Each terminal leads current from a clamped wire down to a fixed contact in a moulded switch case. Datum: top of the screw land z = 0, back of the leg x = 0 (mm).
- Wire: 0.5 to 1 mm², under a square clamp and an M3 x 5 screw, tightened to 0.5 N m.
- Silver contact to be riveted on, shank Ø1.5, at z -8.3, facing +x.
- Case: a bay 7.3 long and about 6 wide at the land, with a ledge to rest on at its far end. Below it, a groove 4.3 wide leads down to a floor at z -11.4. The floor is 2.4 thick and has a slit 3.4 x 0.8.
- It is pushed in from above and must hold by itself.
- 5 A continuous, 240 V.
- Six per switch: 180,000 a year.

At 180,000 a year this should be one strip part without a separate nut or rivet plate. I stamp and bend it from 0.8 mm brass C260.

The screw land is 5.6 mm wide and reaches x = 7.25, so it spans the bay and rests on the ledge at its far end when the screw is driven. In plain strip an M3 thread would have only 1.6 turns. A collar drawn 1 mm down from the land makes that 1.8 mm, or 3.6 turns, for the screw's pull of about 0.5 / (0.2 x 0.003) = 830 N.

The strip bends down on an inside radius of one thickness into a leg 4.2 mm wide, which fits the groove. The leg has a 1.6 mm hole for the contact's shank. It ends in a tang 3.2 mm wide with barbs to 3.8 mm, which bite 0.2 mm into each end of the slit and hold the terminal in the case.

The part in CadQuery (millimetres):

```python
"""Terminal. z = 0 is the screw land, x = 0 the back of the contact leg, which ends in a barbed tang; M3 in a drawn collar"""

import cadquery as cq

BARB_L = 1.4
BARB_H = 0.3
POLE_PITCH = 12.3
PARTITION = 5
CASE_Z0 = -5.5
DECK_Z = -3.1
LAND_Z = 8.3
STRIP_T = 0.8
STRIP_W = 5.6
LEG_W = 4.2
TANG_W = 3.2
TERMINAL_SCREW_X = 4.4
COLLAR_H = 1
RIVET_HOLE_D = 1.6
CHAMBER_L = POLE_PITCH - PARTITION
LAND_X0, LAND_L, LEG_L, TANG_L = 2.5 * STRIP_T, CHAMBER_L - 0.05, LAND_Z - DECK_Z - 0.2, DECK_Z - CASE_Z0


def mirrored(half):
    """The corners of an outline that is symmetric about the x axis, anticlockwise."""
    return [(x, -y) for x, y in half] + half[::-1]


def barbs(width):
    """The barbed end of a tab of this width; x = 0 is its tip."""
    return mirrored([(0, width / 2), (BARB_L - 0.2, width / 2 + BARB_H), (BARB_L, width / 2 + BARB_H)])


def angle_section(flat, leg, t):
    """A strip along +x under z = 0, bent down at x = 0 on a radius of its thickness."""
    return (
        cq.Workplane("XZ")
        .moveTo(0, -leg)
        .lineTo(0, -2 * t)
        .tangentArcPoint((2 * t, 0), relative=False)
        .lineTo(flat, 0)
        .lineTo(flat, -t)
        .lineTo(2 * t, -t)
        .tangentArcPoint((t, -2 * t), relative=False)
        .lineTo(t, -leg)
        .close()
    )


strip = angle_section(LAND_L, LEG_L, STRIP_T).extrude(LEG_W / 2, both=True)
land = (
    cq.Workplane("XY")
    .center((LAND_X0 + LAND_L) / 2, 0)
    .rect(LAND_L - LAND_X0, STRIP_W)
    .extrude(-STRIP_T)
)

tang_plane = cq.Plane(origin=(0, 0, -LEG_L - TANG_L), xDir=(0, 0, 1), normal=(1, 0, 0))
tang = (
    cq.Workplane(tang_plane)
    .center(TANG_L / 2, 0)
    .rect(TANG_L, TANG_W)
    .extrude(STRIP_T)
    .union(cq.Workplane(tang_plane).polyline(barbs(TANG_W)).close().extrude(STRIP_T))
)

collar = (
    cq.Workplane("XY", origin=(TERMINAL_SCREW_X, 0, -STRIP_T))
    .circle((3 + STRIP_T) / 2)
    .extrude(-COLLAR_H)
)
screw_hole = (
    cq.Workplane("XY", origin=(TERMINAL_SCREW_X, 0, 0))
    .circle(3 / 2)
    .extrude(-STRIP_T - COLLAR_H)
)
rivet_hole = (
    cq.Workplane("YZ", origin=(0, 0, -LAND_Z))
    .circle(RIVET_HOLE_D / 2)
    .extrude(STRIP_T)
)

result = strip.union(land).union(tang).union(collar).cut(screw_hole).cut(rivet_hole)
```
